Each of the eight poles of a stepper motor is magnetised by one of these. Four in series form a phase, fed with 6.5 A.

- The pole, with its insulation, is 11.5 mm wide. The iron is 123 mm long, and a rounded saddle adds 3 mm at each end.
- Walls limit the winding to between 37.7 and 47.1 mm from the shaft axis, and to 10.6 mm beyond the iron's ends.
- The next pole stands 45 degrees round. A winding needle must still pass between two finished neighbours.
- At least 220 ampere-turns, with as little resistance as the room allows.
- Both ends must leave at the rear, on the outermost row, and reach 12 mm past the iron, through a board.
- 80,000 a year.

With 6.5 A, 38 turns give 247 ampere-turns. The wire is enamelled copper of 1.1 mm, 1.14 over the enamel, laid at a pitch of 1.18 mm. Eight rows fill the 9.4 mm between the walls.

There are six layers. An even number brings the wire back to the outermost row, where both ends have to leave. The first and last layers use that row and have seven turns each. The four between stay off it and have six each, so they do not bury the first end.

The finished coil stands 10.1 mm beyond the iron. Two neighbours leave 5.5 mm for the needle at their closest.

A coil takes 11.4 m of wire, so its resistance is 0.0172 x 11.4 / 0.95 = 0.21 ohm, and it loses 8.7 W cold. It is needle-wound in place, and the wire steps from row to row at the front end.

The part in CadQuery (millimetres):

```python
"""Coil. 38 turns of enamelled wire, 0.2 ohm. Origin: the middle of the stack."""

import math
import cadquery as cq

STACK_L = 123  # stacked to this length within 0.25, whatever the count of sheets, and gauged under the tie screws' load
POLE_W = 11
YOKE_AT = 48.5
LINER_T = 0.25
SLEEVE_T = 1.1  # the insulators' sleeves reach into each slot, inside its liner
SLEEVE_PLAY = 0.05
WIRE_OD = 1.14  # over its enamel
WIRE_PITCH = 1.18
COIL_ROWS = 8
COIL_LAYERS = 6  # leaves the needle 5.5 between two coils
BRIDGE_T = 3  # the insulator's saddle over a pole's end
BRIDGE_R = 1.2  # inside the first turn, over saddle and liner
INSULATOR_H = 10.6
BOARD_T = 1
TAIL = 0.6  # of a pin or a coil's end, beyond the board


def rounded_path(corners):
    """Straights and arcs through corners (x, y, z, radius)."""
    points = [cq.Vector(*c[:3]) for c in corners]
    edges, last = [], points[0]
    for k in range(1, len(points) - 1):
        at, radius = points[k], corners[k][3]
        back, on = (points[k - 1] - at).normalized(), (points[k + 1] - at).normalized()
        half = back.getAngle(on) / 2
        leg, rise = radius / math.tan(half), radius / math.sin(half) - radius
        start, middle, end = at + back * leg, at + (back + on).normalized() * rise, at + on * leg
        if start != last:
            edges.append(cq.Edge.makeLine(last, start))
        edges.append(cq.Edge.makeThreePointArc(start, middle, end))
        last = end
    return cq.Wire.assembleEdges([*edges, cq.Edge.makeLine(last, points[-1])])


SLEEVE_FROM = LINER_T + SLEEVE_PLAY  # from the iron
SLEEVE_TO = SLEEVE_FROM + SLEEVE_T
WALL_AT = YOKE_AT - SLEEVE_TO  # the insulator's walls flank the winding
BRIDGE_W = POLE_W + 2 * LINER_T  # the wire lies on the liners, and gives its heat to the pole's flanks
WIRE_END = -STACK_L / 2 - INSULATOR_H - BOARD_T - TAIL  # stripped, soldered and clipped


def coil_turns():
    """Each turn round the pole on +x: its row, the next row, half its width, half its length, and its corners' radius."""
    turns = []
    for layer in range(COIL_LAYERS):
        build = (layer + 0.5) * WIRE_PITCH
        first = 0 if layer in (0, COIL_LAYERS - 1) else 1  # the row at the yoke is kept for the two ends
        rows = [WALL_AT - (row + 0.5) * WIRE_PITCH for row in range(first, COIL_ROWS)][::-1 if layer % 2 else 1]
        turns += [(here, there, BRIDGE_W / 2 + build, STACK_L / 2 + BRIDGE_T + build, BRIDGE_R + build) for here, there in zip(rows, rows[1:])]
    return turns


def coil_path():
    """The wire steps a row on in the two front corners, which lean and are eased into the straights; at the rear it steps a layer out."""
    corners, rear, ease = [], WIRE_END, 0.1
    for here, there, side, end, radius in coil_turns():
        step, reach = (there - here) / 4, radius + ease
        lean = math.atan2(abs(step), reach)
        eased = ease / math.tan(lean / 2)
        leaning = (math.hypot(step, reach) - ease) / math.tan(math.acos(math.sin(lean) ** 2) / 2)
        corners += [(here, side, rear, radius),
                    (here, side, end - reach, eased), (here + step, side, end, leaning), (here + 2 * step, side - reach, end, eased),
                    (there - 2 * step, reach - side, end, eased), (there - step, -side, end, leaning), (there, -side, end - reach, eased),
                    (there, -side, -end, radius)]
        rear = -end
    return rounded_path([*corners[:-1], (there, -side, WIRE_END, 0)])


FIRST_TURN = coil_turns()[0]

coil = (
    cq.Workplane("XY", origin=(FIRST_TURN[0], FIRST_TURN[2], WIRE_END))
    .circle(WIRE_OD / 2)
    .sweep(coil_path(), transition="transformed", clean=False)
)

result = coil
```
